Pressed with a 3.5 mm screwdriver at up to 50 N, this insulating piece opens a wire clamp by pushing down two level spring ears, each 0.7 mm wide, on either side of a 3.4 mm tongue; 2.24 million are needed a year. Heights count from the underside of the clamp's copper shelf: the ears lie at -1.3 mm, the upright guide, 5.1 mm across by 5.3 mm deep at its top and narrowing by 0.6° on each side below, ends at 11.4 mm, flush with the piece at rest, and a stop beam 3 mm deep crosses the guide's middle with its top at 4.45 mm, to be met after 2.75 mm of travel. The shelf is 1.2 mm thick and notched to let the piece through, which leaves a neck 3.5 mm wide in the middle. A 3.6 mm wire gauge must pass between the ears' contacts, the guide's front wall has a window 3 mm wide from 0.5 to 7.4 mm to retain the piece, and a groove 0.5 mm deep at the back of the left side is to admit only the correct hand.

The piece has to straddle the wire, so it is a fork: two legs 0.6 mm thick and 3.65 mm apart, under a solid head. The body is 4.6 x 4.85 mm, loose enough to slide in its guide. It is moulded in unfilled PA6 V0, which insulates the blade and lets a thin leg flex.

The crotch is at 7.2 mm and meets the beam after 2.75 mm, so the beam takes any excess push.

A rib on the front leg ends in a 0.6 mm barb at 7.4 mm, which catches under the window's top. A slit up to 10 mm frees the leg above the barb. With the body pushed back in its guide, the leg has to give only about 0.23 mm; over 2.6 mm of free length that is 3% strain.

A 0.8 mm key on the back leg keeps out the wrong hand: 4.6 + 0.8 mm is 5.4 mm, 0.3 mm too wide for the guide's mouth. A 0.5 mm key would not do: 4.6 + 0.5 mm is just the 5.1 mm of the mouth, and further down the guide would pinch the piece by only 0.27 mm, to which its thin legs can yield. The key needs room, so the housing's designer is asked to deepen the groove from 0.5 to 0.8 mm and to draw back the cores beside it by 0.3 mm, and the copper bar's designer to let the shelf's notch reach 0.3 mm further. A cross slot 0.6 mm deep holds the blade in either direction.

The part in build123d (millimetres):

```python
"""Right button."""

from build123d import *

BAR_T = 1.2
BUTTON_W, BUTTON_D, BUTTON_TOP, BUTTON_TIP = 4.6, 4.85, 11.4, -1.3
RIB_H = 0.15  # a low rib passes down the guide
RIB_W, RIB_TOP, NOSE_W, NOSE_H, KEY_W = 2.8, 7.4, 0.65, 0.4, 0.8
FLUTE_L, FLUTE_W, FLUTE_SPACING, FLUTE_Z = 6.6, 0.5, 1.2, 3.2
BLADE_SLOT, BLADE_DEPTH, BLADE_TAPER, NOTCH, NOTCH_DEPTH = (3.9, 1.2), 0.6, 15, (1.3, 1), 1.2
BARB, RAMP_FOOT, LEG_T, LEAD_IN, CROTCH, SLIT_W, SLIT_TOP = 0.6, 4.5, 0.6, 0.25, 7.2, 0.8, 10


def box(x0, z0, x1, z1, r=0.2):
    return [(x0, z0, r), (x1, z0, r), (x1, z1, r), (x0, z1, r)]


def profile(corners):
    with BuildSketch() as sketch:
        with BuildLine():
            FilletPolyline([corner[:2] for corner in corners], radius=[(*corner, 0)[2] for corner in corners], close=True)
        make_face()
    return sketch.sketch


def head_recess():
    """The button's cross slot for a 3.5 mm blade, and the notch at its back."""
    with BuildPart() as recess:
        for turn in (0, 90):
            with BuildSketch(Plane.XY.offset(BUTTON_TOP)):
                Rectangle(*BLADE_SLOT, rotation=turn)
            extrude(amount=-BLADE_DEPTH, taper=BLADE_TAPER)
        with BuildSketch(Plane.XY.offset(BUTTON_TOP)):
            with Locations((0, BUTTON_D / 2)):
                SlotOverall(*NOTCH, rotation=90)
        extrude(amount=-NOTCH_DEPTH)
    return recess.part


def rib_flutes():
    with BuildPart() as flutes:
        with BuildSketch(Plane.XZ.offset(BUTTON_D / 2)):
            with Locations((0, FLUTE_Z)):
                with GridLocations(FLUTE_SPACING, 0, 2, 1):
                    SlotOverall(FLUTE_L, FLUTE_W, rotation=90)
        extrude(amount=BARB)
    return flutes.part


half, rib, front, back, nose = BUTTON_W / 2, RIB_W / 2, -BUTTON_D / 2, BUTTON_D / 2 - LEG_T, BUTTON_TIP - NOSE_H
tip = [(NOSE_W - half, BUTTON_TIP), (NOSE_W - half, nose, 0.3), (-half, nose, 0.3)]
with BuildPart() as button:
    with BuildSketch(Plane.XZ):
        add(profile([(half, BUTTON_TIP + NOSE_H), (rib, BUTTON_TIP), *tip, (-half, BUTTON_TOP), (half, BUTTON_TOP)]))
    extrude(amount=BUTTON_D / 2, both=True)
    # The rib runs in the housing's window, and its barbed top snaps out under the window's lintel.
    with BuildSketch(Plane.XZ.offset(-front)):
        add(profile([(rib, BUTTON_TIP), *tip, (-half, BAR_T), (-rib, BAR_T), (-rib, RIB_TOP, 0.2), (rib, RIB_TOP, 0.2)]))
    extrude(amount=BARB)
    # A key along the back leg tells right from left: it stands out further than the body's play in the guide.
    with BuildSketch(Plane.XZ.offset(-back)):
        add(profile(box(-half - KEY_W, BUTTON_TIP, -half, BUTTON_TOP, 0)))
    extrude(amount=-LEG_T)
    # The fork's crotch meets the stop in the guide. A slit lets the front leg spring, and nose and barb have lead-ins
    with BuildSketch(Plane.YZ):
        leg = front + LEG_T
        add(profile([(leg - LEAD_IN, nose), (leg, BUTTON_TIP), (leg, SLIT_TOP, 0.3), (leg + SLIT_W, SLIT_TOP, 0.3), (leg + SLIT_W, CROTCH),
                     (back, CROTCH, 0.2), (back, nose)]))
        add(profile([(front - BARB, nose), (front - RIB_H, nose), (front - RIB_H, RAMP_FOOT), (front - BARB, RIB_TOP - 0.2)]))
    extrude(amount=BUTTON_W, both=True, mode=Mode.SUBTRACT)
    add([head_recess(), rib_flutes()], mode=Mode.SUBTRACT)

result = button.part
```
